A small four-wheeled robot has a long frame member on each side that carries two gearmotors and the floor. We need 2,000 a year. Measure from mid-length (forward positive), the underside and the outer face.

- Gearmotors bear on the inside at ±80, 20.5 up: 25 mm face, 7 mm pilot standing out 2.5, two M3 threads 17 apart, level.
- An 11.5 mm coupling turns on each axle, 3.5 from the gearbox's face.
- Corner pieces inside have M3 threads at ±92.5, 9.5 and 30.5 up.
- End members close the frame at ±100 and rest on this part, 35 up.
- Floor and circuit board need M3 threads 11.5 inward, at −68, −56.5, 5.5 and 68, on both sides of the robot.
- Right side only: a 6 mm switch bush at 27, 27.5 up.
- Customers' M3 brackets go between the tyres, which leave 75 mm.
- Each wheel pushes up with 50 N, 20 mm outside the gearbox's face.

The part needs an upright wall for the motors and a ledge for the floor, which is an angle section. I saw it from 35 × 20 × 3 aluminium 6061-T6 angle, then mill, tap and anodise it; no tooling is needed.

The 3 mm wall covers the 2.5 mm pilot and leaves 0.5 mm to the coupling. The ledge, equally thick, gives M3 threads a full diameter. The wheel's moment is 50 × 20 = 1,000 N mm. Over the gearbox's 12.5 mm radius it pulls on the two motor screws with 80 N in all.

Those screws are countersunk: a 5.6 mm pan head at 8.5 mm from the axis would touch the coupling.

One rail serves both sides, turned end for end. So the flange has six threads, at ±5.5, ±56.5 and ±68, and each side uses four. The switch hole is 6.5 mm, and there is a second, spare one. Two slots, 35.5 × 4, take brackets on M3 screws.

CAD program (FreeCAD, mm):

```python
"""Side rail."""

import FreeCAD as App
import Part
from FreeCAD import Vector

WHEELBASE = 160
WHEEL_D = 85
M3 = 3
M3_CLEAR = 3.4
SINK_D = 6.8  # countersink for ISO 10642 M3
RAIL_H, RAIL_FLANGE, RAIL_T = 35, 20, 3
SIDE_L, END_L = 200, 135
AXLE_UP = 20.5  # above a side rail's underside
SLOT_L, SLOT_W = 35.5, 4
RAIL_SLOTS = [(-8, 28), (8, 12)]
PORT_D, PORT_X = 6.5, 27  # the switch's hole and a spare one
SWITCH_UP, SPARE_UP = 27.5, 14.5
CORNER_HOLE = 7.5  # from the rail's end
CORNER_SIDE_PITCH = 21
ACRYLIC_T = 2
POST_Y = 56
FIXING_X = 68  # floor screws
EDGE = 0.3  # broken edges and lead-ins
PILOT_D = 7
FACE_PITCH = 17
BOARD_X = -25.5  # of its middle, on the floor
BOARD_HOLE_Y = 31
AXLE_X, AXLE_Z = WHEELBASE / 2, WHEEL_D / 2
SIDE_Y = END_L / 2
INSIDE_X = SIDE_L / 2
RAIL_Z = AXLE_Z - AXLE_UP
FLOOR_Z = RAIL_Z + RAIL_T
FLOOR_TOP = FLOOR_Z + ACRYLIC_T
DECK_Z = RAIL_Z + RAIL_H + RAIL_T
CORNER_Z = (FLOOR_TOP + DECK_Z - RAIL_T) / 2  # midway between the floor and the end rail's flange
SIGNS = (1, -1)
CORNERS = [(1, 1), (-1, 1), (-1, -1), (1, -1)]  # front left, rear left, rear right, front right
BOARD_FIXINGS = [(BOARD_X + i * BOARD_HOLE_Y, j * POST_Y) for i, j in CORNERS]
FLOOR_FIXINGS = [(i * FIXING_X, j * POST_Y) for i, j in CORNERS]
SIDE_PILOTS = [(i * AXLE_X, AXLE_UP) for i in SIGNS]
SIDE_PORTS = [(PORT_X, SWITCH_UP), (-PORT_X, SPARE_UP)]
SIDE_SINKS = [(i * AXLE_X + j * FACE_PITCH / 2, AXLE_UP) for i, j in CORNERS] + [(i * (INSIDE_X - CORNER_HOLE), CORNER_Z - RAIL_Z + j * CORNER_SIDE_PITCH / 2) for i, j in CORNERS]
SIDE_TAPS = [(x, SIDE_Y - POST_Y) for x in sorted({i * x for i in SIGNS for x, _ in BOARD_FIXINGS + FLOOR_FIXINGS})]

Y = Vector(0, 1, 0)


def countersunk(point, direction, radius, sink_radius):
    """A hole through the rail's thickness with a 90 degree countersink at point."""
    sink = sink_radius - radius
    cone = Part.makeCone(sink_radius, radius, sink, point, direction)
    hole = Part.makeCylinder(radius, RAIL_T - sink, point + direction * sink, direction)
    return cone.fuse(hole)


def slot(x, z):
    """A slot along X through the wall, centred on x and z."""
    r = SLOT_W / 2
    a = SLOT_L / 2 - r
    wire = Part.Wire([
        Part.LineSegment(Vector(x - a, 0, z - r), Vector(x + a, 0, z - r)).toShape(),
        Part.Arc(Vector(x + a, 0, z - r), Vector(x + a + r, 0, z), Vector(x + a, 0, z + r)).toShape(),
        Part.LineSegment(Vector(x + a, 0, z + r), Vector(x - a, 0, z + r)).toShape(),
        Part.Arc(Vector(x - a, 0, z + r), Vector(x - a - r, 0, z), Vector(x - a, 0, z - r)).toShape(),
    ])
    return Part.Face(wire).extrude(Y * RAIL_T)


def angle_bar(length, sinks, taps):
    """A length of rail along X: the wall's outer face at y = 0, the flange's at z = 0."""
    section = [(0, 0), (RAIL_FLANGE, 0), (RAIL_FLANGE, RAIL_T), (RAIL_T, RAIL_T), (RAIL_T, RAIL_H), (0, RAIL_H), (0, 0)]
    profile = Part.makePolygon([Vector(-length / 2, y, z) for y, z in section])
    bar = Part.Face(profile).extrude(Vector(length, 0, 0))
    holes = [countersunk(Vector(x, 0, z), Y, M3_CLEAR / 2, SINK_D / 2) for x, z in sinks]
    holes += [Part.makeCylinder(M3 / 2, RAIL_T, Vector(x, y, 0)) for x, y in taps]
    return bar.cut(holes)


rail = angle_bar(SIDE_L, SIDE_SINKS, SIDE_TAPS)
openings = [Part.makeCylinder(PORT_D / 2, RAIL_T, Vector(x, 0, z), Y) for x, z in SIDE_PORTS]
openings += [slot(x, z) for x, z in RAIL_SLOTS]
openings += [countersunk(Vector(x, RAIL_T, z), -Y, PILOT_D / 2, PILOT_D / 2 + EDGE) for x, z in SIDE_PILOTS]

result = rail.cut(openings).removeSplitter()
Part.show(result)
```
